A small indoor robot car needs 20,000 decks a year that carry its circuits and all its units; from the axle's middle (x left, y rearward, mm), 30 N presses down on a surface-mounted card socket at y = -33.7, between the axle and a caster at y = -61.5, and 44 mm tyres begin at x = ±40. It takes 2 mm screws at (±30, ±10) and (±8.2, -61.5), 1.4 pegs at (±30, ±13), 4.8 toy-brick pins at (±30, -22.5), a foot for a 3.2 hole at (0, 21) and motor leads at (±14.5, ±6). Soldered in are TCRT5000 sensors below (±8, -43), four-leg lamps at (±29.5, -41.5), 1.8 pitch, splayed 3 degrees, a four-pin socket at (0, -48.8) and three-pin receiver at (10, 21), both 2.54 pitch, and a two-pin plug at (-10, 21.6), 2.0 pitch.

The deck has to be a circuit board anyway, so I let it be the frame too: 1.6 mm FR4, routed and drilled.

Between the tyres it is 70 mm wide, which leaves 5 mm to each. Ahead of them, from y = -28, it widens to a round nose of 45 mm radius. That covers the caster and gives the lamps their place, and the tyres' front edges at y = -22 stay 6 mm clear. The corners are rounded by 3 mm.

The narrow neck is the place to check. With 30 N on the socket the axle takes 13.6 N, so the moment at y = -28 is 380 N mm and the stress 6 × 380 / (70 × 1.6²) = 13 MPa. FR4 carries many times that.

Screw holes are 2.2 mm. Peg holes are 1.5 mm, only 0.1 mm over the pegs, because they set the axle square. Each line sensor gets two 2.5 mm clip holes and one 1 mm key hole, so it goes in one way only.

The part in build123d (millimetres):

```python
"""Chassis board. x and y run from the axle's middle, z = 0 is the board's underside; DECK_Z and the lamps' z count from the floor."""

from build123d import *

BOARD = 1.6  # thickness
PIN_PITCH = 2.54
PIN_HOLE = 1.0
LEG_HOLE = 0.9
TYRE_R = 22
MOTOR_H = 10
AXLE_Z = TYRE_R
DECK_Z = AXLE_Z - MOTOR_H / 2
NOSE_R, NOSE_Y, HORN_Y, DECK_W, DECK_CORNER_R = 45, -25, -28, 70, 3
TAIL_Y = 25
BRICK_HOLE_AT, BRICK_HOLE_D = (30, -22.5), 4.8  # toy-brick pin
M2_CLEAR = 2.2
SKID_Y = 21
SKID_HOLE = 3.2
EAR_X = 30
EAR_Y = 10
DOWEL_Y = 13
DOWEL_HOLE = 1.5
CASTER_Y = -61.5
CUP_BOSS_X = 8.2
SONAR_SOCKET_Y = -48.8
LAMP_AT = (29.6, -43, 23.3)
LAMP_SPLAY = 3
LAMP_LEG_PITCH, LAMP_LEG_BACK = 1.8, 1.5
LINE_AT, LINE_PINS = (8, -43), (5.5, 2.54)  # TCRT5000 under the deck
LINE_CLIPS, LINE_CLIP_HOLE, LINE_KEY_AT = 3.8, 2.5, (-4.65, -2.45)  # its two clips, and the peg that lets it in one way only
RECEIVER_AT = (10, 21)  # TSOP38238 on the tail, looking back
PLUG_AT, PLUG_PITCH, PLUG_HOLE = (-10, 21.6), 2, 0.75  # JST PH, upright on the tail
MOTOR_PAD_AT, MOTOR_PAD_HOLE = (14.5, 6), 0.8
SIDES = (-1, 1)  # right, left


def on_deck(place, x, y):
    """Where a point of a placed part lies on the chassis board."""
    return tuple((place * Pos(x, y)).position)[:2]


def row(count, pitch):
    return [(k - (count - 1) / 2) * pitch for k in range(count)]


LAMP_PLACES = [Pos(s * LAMP_AT[0], *LAMP_AT[1:]) * Rot(0, 0, s * LAMP_SPLAY) * Rot(90, 0, 0) for s in SIDES]
LAMP_HOLES = [[tuple((place * Pos(x, 0, -LAMP_LEG_BACK)).position)[:2] for x in row(4, LAMP_LEG_PITCH)] for place in LAMP_PLACES]
LINE_PLACES = [Pos(s * LINE_AT[0], LINE_AT[1], DECK_Z - BOARD) * Rot(180, 0, 0) for s in SIDES]
DOWELS = [(s * EAR_X, t * DOWEL_Y) for s in SIDES for t in SIDES]

with BuildPart() as board:
    with BuildSketch() as outline:
        with Locations((0, NOSE_Y)):
            Circle(NOSE_R)
        with Locations((0, HORN_Y)):
            Rectangle(3 * NOSE_R, 2 * NOSE_R, align=(Align.CENTER, Align.MIN), mode=Mode.SUBTRACT)
            Rectangle(DECK_W, TAIL_Y - HORN_Y, align=(Align.CENTER, Align.MIN))
        fillet(outline.vertices().filter_by(lambda v: abs(v.X) > 1), DECK_CORNER_R)
    extrude(amount=BOARD)
    with Locations([(s * BRICK_HOLE_AT[0], BRICK_HOLE_AT[1]) for s in SIDES]):
        Hole(BRICK_HOLE_D / 2)
    with Locations([(s * CUP_BOSS_X, CASTER_Y) for s in SIDES] + [(s * EAR_X, t * EAR_Y) for s in SIDES for t in SIDES]):
        Hole(M2_CLEAR / 2)
    with Locations([(x, SONAR_SOCKET_Y) for x in row(4, PIN_PITCH)]):
        Hole(PIN_HOLE / 2)
    with Locations(DOWELS):
        Hole(DOWEL_HOLE / 2)
    with Locations((0, SKID_Y)):
        Hole(SKID_HOLE / 2)
    with Locations(LAMP_HOLES[0] + LAMP_HOLES[1] + [(RECEIVER_AT[0] + x, RECEIVER_AT[1]) for x in row(3, PIN_PITCH)]):
        Hole(LEG_HOLE / 2)
    for place in LINE_PLACES:
        with Locations([on_deck(place, x, y) for x in row(2, LINE_PINS[0]) for y in row(2, LINE_PINS[1])] + [on_deck(place, *LINE_KEY_AT)]):
            Hole(PIN_HOLE / 2)
        with Locations([on_deck(place, 0, y) for y in row(2, LINE_CLIPS)]):
            Hole(LINE_CLIP_HOLE / 2)
    with Locations(PLUG_AT), GridLocations(PLUG_PITCH, 0, 2, 1):
        Hole(PLUG_HOLE / 2)
    with GridLocations(2 * MOTOR_PAD_AT[0], 2 * MOTOR_PAD_AT[1], 2, 2):
        Hole(MOTOR_PAD_HOLE / 2)

result = board.part
```
